A cleaning robot's owner pulls this box out to the rear; it carries 300 ml of dust and 200 ml of water; 100,000 a year. From the midplane (x), the robot's centre (y, rearward) and the floor (z), its bay starts at y 54 and z 12, is 151.4 mm wide there, leans out 0.6 degrees a side and ends at the body's 151.5 mm radius; lids lie on it from z 61.5. Dirty air enters in front at x −18 to 46, z 26 to 43, passes a filter of 70 by 44 by 12 mm and leaves at the +x side through a 26 mm seal at y 74, z 42; a station's lip of 53 by 31 mm empties it at the rear, x 0, z 31, and a 6 mm water valve sits in front at x −62, z 19. Rubber flaps on 2 mm studs close both dirty openings, against 10 kPa.

The owner should see dust and water without opening anything, so I mould the box in clear ABS, with 2 mm outer walls and the whole top open for the core.

A wall at x −21, 1.4 mm thick at the rim and 2.4 mm at the floor, parts the two rooms. The water side has about 4,390 mm² by 47.5 mm, or 208 ml before draft, grip and lid, so 200 ml fills it to the brim. The dust side keeps about 310 ml beside the filter.

The filter stands upright against the +x wall, before the fan's opening. Rails press it on its seal, and the corner there stays square so that it seats; other inner corners are rounded and wipe clean.

The port is 36 by 16 mm, so the station's lip seals on flat wall all round it. Three holes above the port and three above the inlet take the flaps' studs. Two hollows of 9 mm radius in the rear edge, open from below, give finger and thumb a grip without sticking out. Openings in front, rear and side need three slides.

CAD program (CadQuery, mm):

```python
"""Box."""

import cadquery as cq

WALL = 2
RIB = 1.6
DRAFT = 0.6
COVE = WALL / 2  # radius in the inside corners between walls
BOND = 0.05  # room for glue
STUD_D = 2
BODY_R = 151.5
FLOOR_Z = 12
MOUTH = (-18, 46, 26, 43)  # way of the dirty air into the box
FAN_AT = (74, 42)
FAN_SEAL_R = (13, 19)
BOX_X = 76
BOX_Y = (54.3, 147.5)
BOX_Z = (FLOOR_Z, 61.5)
TANK_X, FILTER_X, FILTER_Y, FILTER_Z = -21, (59, 71), (57, 127), (14, 58)
GRIP_X, GRIP_Y, GRIP_R, GRIP_Z = 44, 149, 9, 50  # hollows for finger and thumb
PORT_Z, PORT = 31, (18, 8)  # emptying port: height, half width and half height
VALVE_AT = (-62, 19)
ACROSS = {"x": "YZ", "y": "XZ", "z": "XY"}


def discs(r, places):
    return cq.Sketch().push(places).circle(r).reset()


def rect(x0, x1, y0, y1, r=0):
    s = cq.Sketch().push([((x0 + x1) / 2, (y0 + y1) / 2)]).rect(x1 - x0, y1 - y0).reset()
    if r:
        s = s.vertices().fillet(r).reset()
    return s


def prism(sketch, a, b, draft=DRAFT, axis="z"):
    """The sketch extruded from level a to level b, narrowing by the draft."""
    way = -1 if axis == "y" else 1
    plane = cq.Workplane(ACROSS[axis]).workplane(offset=way * a)
    return plane.placeSketch(sketch).extrude(way * (b - a), taper=draft)


def eased(sketch, r):
    """The outline with its corners rounded."""
    outline = sketch.reset().faces().val().outerWire()
    return cq.Sketch().face(outline.offset2D(-r)[0].offset2D(r)[0])


ROOM_R = COVE + 0.6  # upright corners of the two rooms, at the rim


def room(x0, x1):
    outline = rect(x0, x1, BOX_Y[0] + WALL, BOX_Y[1] - WALL)
    return outline.circle(BODY_R - 0.2 - WALL, mode="i")


FLAP_LAP = 3
FLAP_STRIP = 4.5
PORT_FLAP = (2 * PORT[0] + 2 * FLAP_LAP, 2 * PORT[1] + FLAP_LAP + FLAP_STRIP + 1)
MOUTH_FLAP = (MOUTH[1] - MOUTH[0] + FLAP_LAP, MOUTH[3] - MOUTH[2] + 3 * FLAP_LAP)


def flap_studs(width, height):
    return [(k * width / 3, height - 2) for k in (-1, 0, 1)]


(low, top), x, (y0, y1) = BOX_Z, FILTER_X[0], FILTER_Y
grips = [(GRIP_X, GRIP_Y), (-GRIP_X, GRIP_Y)]
tank_room = (-BOX_X + WALL, TANK_X - 0.7)
dust_room = (TANK_X + 0.7, BOX_X - WALL)

body = prism(rect(-BOX_X, BOX_X, *BOX_Y, 3), top, low).intersect(
    prism(discs(BODY_R - 0.2, [(0, 0)]), top, low)
)
for sides in (tank_room, dust_room):
    beside_grips = room(*sides).push(grips).circle(GRIP_R + RIB, mode="s")
    body = body.cut(
        prism(eased(beside_grips, ROOM_R), top, low + WALL).faces("<Z").edges().fillet(COVE)
    )
    # over the hollows of the grips
    body = body.cut(
        prism(eased(room(*sides), ROOM_R), top, GRIP_Z + WALL).faces("<Z").edges().fillet(COVE)
    )

# a square corner seats the filter
seat = prism(rect(*dust_room, BOX_Y[0] + WALL, BOX_Y[1] - WALL), top, low + WALL)
body = body.cut(seat.intersect(prism(rect(x - 1, FILTER_X[1], 0, y1), low, top, 0)))

# rails press the filter on its seal
body = body.union(prism(rect(x - 2.2, x, y0 - 1.5, y0 + 3), *FILTER_Z))
rail = (
    prism(rect(x - 2.2, x, y1 - 4, BOX_Y[1]), *FILTER_Z)
    .union(prism(rect(x - 1.5, x + 3, y1 + 0.2, y1 + 2.4), *FILTER_Z))
    .intersect(prism(discs(BODY_R - 1.2, [(0, 0)]), top, low))
)
body = body.union(rail)

# roots of the rails, where the filter doesn't lie
roots = [(x - 2.2, y0), (x - 2.2, y1 + 11), (x, y1 + 10), (x, y1 + 2.4)]
edges = [
    body.edges(cq.selectors.NearestToPointSelector((*at, sum(FILTER_Z) / 2))).val()
    for at in roots
]
body = body.newObject(edges).fillet(RIB / 2)

body = body.cut(prism(discs(GRIP_R, grips), low, GRIP_Z).faces(">Z").edges().fillet(COVE))

# mouth, with the holes for the valve and the studs of the flap
front = (BOX_Y[0] - 1, BOX_Y[0] + 4)
mouth_studs = [
    (sum(MOUTH[:2]) / 2 + sx, MOUTH[2] - FLAP_LAP + sy) for sx, sy in flap_studs(*MOUTH_FLAP)
]
body = (
    body.cut(prism(rect(*MOUTH, 2), *front, axis="y"))
    .cut(prism(discs(3 + BOND, [VALVE_AT]), *front, 0, "y"))
    .cut(prism(discs(STUD_D / 2, mouth_studs), *front, 0, "y"))
)

# emptying port, with the holes for the studs of its flap
back = (BOX_Y[1] + 1, BOX_Y[1] - 4)
port_studs = [(sx, PORT_Z - PORT[1] - FLAP_LAP + sy) for sx, sy in flap_studs(*PORT_FLAP)]
port = rect(-PORT[0], PORT[0], PORT_Z - PORT[1], PORT_Z + PORT[1], 4)
body = body.cut(prism(port, *back, axis="y")).cut(
    prism(discs(STUD_D / 2, port_studs), *back, 0, "y")
)

# outlet to the fan
body = body.cut(prism(discs(FAN_SEAL_R[0], [FAN_AT]), BOX_X + 1, BOX_X - 4, axis="x"))

result = body
```
